Two 25 mm tubes of a towing frame lie side by side, touching, and this part joins them to a hitch plate; taking the line of their two vertical M8 bolts, 25 mm apart, as datum, the tubes end 63 mm ahead and their caps 1.5 mm further. The hitch plate's flat foot, 60 mm wide, lies on top from 75 mm ahead to where it steps up at 166 mm, with M8 bolts on the centre line at 100 and 144 mm. The towing pin pulls or pushes with 1 kN, 265 mm ahead and 37.5 mm above the foot's underside; each tube must be kept from swinging about its single bolt, all surfaces carry about 0.08 mm of powder, and 10,000 are needed a year.

An inverted U does the whole job: its top takes the bolts and its walls stop the tubes from swinging. The width inside is 51 mm. Two tubes take 50 mm and six layers of powder about 0.5 mm, so 0.5 mm is left and it still goes on by hand.

The walls are 30 mm deep and reach 2.5 mm below the tubes. The length is 205 mm, from 37 mm behind the tube bolts to 168 mm ahead, so the hitch plate's foot is supported right up to its step.

I use 2.5 mm S235. At 1 kN each plate bolt bears on its hole with 500 / (8 × 2.5) = 25 MPa, which this grade bears easily, and it folds at an inside radius of one thickness. How far the raised pin's pull bends the top at the bolts is to be tested. The yearly number suits a progressive die, which pierces the four 9 mm holes and folds both walls.

The model, in CadQuery:

```python
"""Hitch channel. Inverted U that holds the frame's two tubes, here called arms, side by side.

The model's Y runs ahead from the channel's rear end, 37 mm behind the tube bolts, and its Z up from the top face.
ARM_BOLT_Y, PLATE_BOLT_YS and CHANNEL_Y count from the frame's own zero, 637 mm behind the tube bolts.
"""

import cadquery as cq

TUBE_D = 25
M8_HOLE = 9
ARM_BOLT_Y, PLATE_BOLT_YS = 637, (737, 781)
CHANNEL_Y, CHANNEL_L, CHANNEL_W, CHANNEL_H, CHANNEL_T = 600, 205, 56, 30, 2.5  # it slips over the coated tubes
ARM_BOLTS = [(TUBE_D / 2, ARM_BOLT_Y), (-TUBE_D / 2, ARM_BOLT_Y)]
PLATE_BOLTS = [(0, y) for y in PLATE_BOLT_YS]

inside = (
    cq.Workplane("XY", origin=(0, 0, -CHANNEL_H))
    .box(CHANNEL_W - 2 * CHANNEL_T, CHANNEL_L, CHANNEL_H - CHANNEL_T, centered=(True, False, False))
    .edges("|Y and >Z")
    .fillet(CHANNEL_T)
)

channel = (
    cq.Workplane("XY", origin=(0, 0, -CHANNEL_H))
    .box(CHANNEL_W, CHANNEL_L, CHANNEL_H, centered=(True, False, False))
    .edges("|Y and >Z")
    .fillet(2 * CHANNEL_T)
    .cut(inside)
    .copyWorkplane(cq.Workplane("XY"))
    .pushPoints([(x, y - CHANNEL_Y) for x, y in ARM_BOLTS + PLATE_BOLTS])
    .hole(M8_HOLE)
)

result = channel
```
